- The upright edge member of a guard door on a test station. Two make one door, and either may carry the hinges.
- 96 a year.
- The door fills an opening 950 mm high and needs 3 mm of air above and below.
- It joins a top and a bottom rail, both 30 mm square, flush with its ends, each with an M8 thread in the middle of its end.
- It holds the edge of a clear pane, 5 mm thick, which reaches 6 mm in.
- Hinges with M6 screws sit on the outer face, 250 mm above and below the middle; a knob sits at the middle.
- Load: a door of about 5 kg, opened by hand many times a shift.

A slotted 30 × 30 profile of 6063 does nearly all of this as it comes from the mill. One face has a 5.3 mm slot that holds the pane captive, with 0.3 mm of play, without glue or beading. The outer face has an 8.2 mm T-slot, where slot nuts take hinges and knob at any height. The other two faces are closed, so they are easy to wipe; only two screw pockets break the one opposite the pane.

That leaves a saw cut at 944 mm and two cross holes, 15 mm from each end, on the rails' middle lines. They enter the closed face opposite the pane and are 8.5 mm through, with a 14 mm pocket 9 mm deep, so the screw head bears on solid metal at the floor of the chamber behind that face. An M8 × 40 screw then has 19 mm of thread in the rail.

Top and bottom are alike, so one part serves as hinge side or handle side on all four doors. It is anodised after drilling.

The part in FreeCAD (millimetres):

```python
"""Side door stile. z = 0 is one end, not the middle; +y is the outer face, and the pane lies toward +x."""

import FreeCAD as App
import Part
from FreeCAD import Vector

GUARD_BAR, LIGHT_BAR = 40, 30
SLOT_W, LIP, CORE_D, BAR_EDGE_R = 8.2, 2.2, 6.8, 2
CAVITY = (8.25, 5.2, 9)  # half width, depth of its side, depth of its floor
HEAD_DEPTH = 9  # an end screw's head bears on the last core that it crosses
END_HOLE, END_HEAD = 8.5, 14  # M8 end screws: cross hole, head pocket
PANE_SLOT = 5.3
GUARD_CLEAR, GUARD_GAP = 990, 3
DOOR_MOUTHS = (SLOT_W, 0, 0, PANE_SLOT)

size = LIGHT_BAR
length = GUARD_CLEAR - GUARD_BAR - 2 * GUARD_GAP


def slot_corners(mouth=SLOT_W):
    """One T-slot in the face y = size / 2; without a mouth it is a closed chamber."""
    half, side, floor = CAVITY
    right = [(half, LIP), (half, side), (half - floor + side, floor)]
    if mouth:
        right = [(mouth / 2, -1), (mouth / 2, LIP)] + right
    return [Vector(x, size / 2 - depth, 0) for x, depth in right + [(-x, depth) for x, depth in right[::-1]]]


bar = Part.makeBox(size, size, length, Vector(-size / 2, -size / 2, 0))
bar = bar.makeFillet(BAR_EDGE_R, [e for e in bar.Edges if e.Length > size + 1])

# mouths: the slots' openings toward +y, -x, -y and +x
cuts = [Part.makeCylinder(CORE_D / 2, length)]
for k, mouth in enumerate(DOOR_MOUTHS):
    corners = slot_corners(mouth)
    slot = Part.Face(Part.makePolygon(corners + corners[:1])).extrude(Vector(0, 0, length))
    cuts.append(slot.rotated(Vector(0, 0, 0), Vector(0, 0, 1), 90 * k))
for cut in cuts:
    bar = bar.cut(cut)

for z in (LIGHT_BAR / 2, length - LIGHT_BAR / 2):
    entry = Vector(-size / 2, 0, z)
    bar = bar.cut(Part.makeCylinder(END_HOLE / 2, size, entry, Vector(1, 0, 0)))
    bar = bar.cut(Part.makeCylinder(END_HEAD / 2, HEAD_DEPTH, entry, Vector(1, 0, 0)))

result = bar.removeSplitter()
Part.show(result)
```
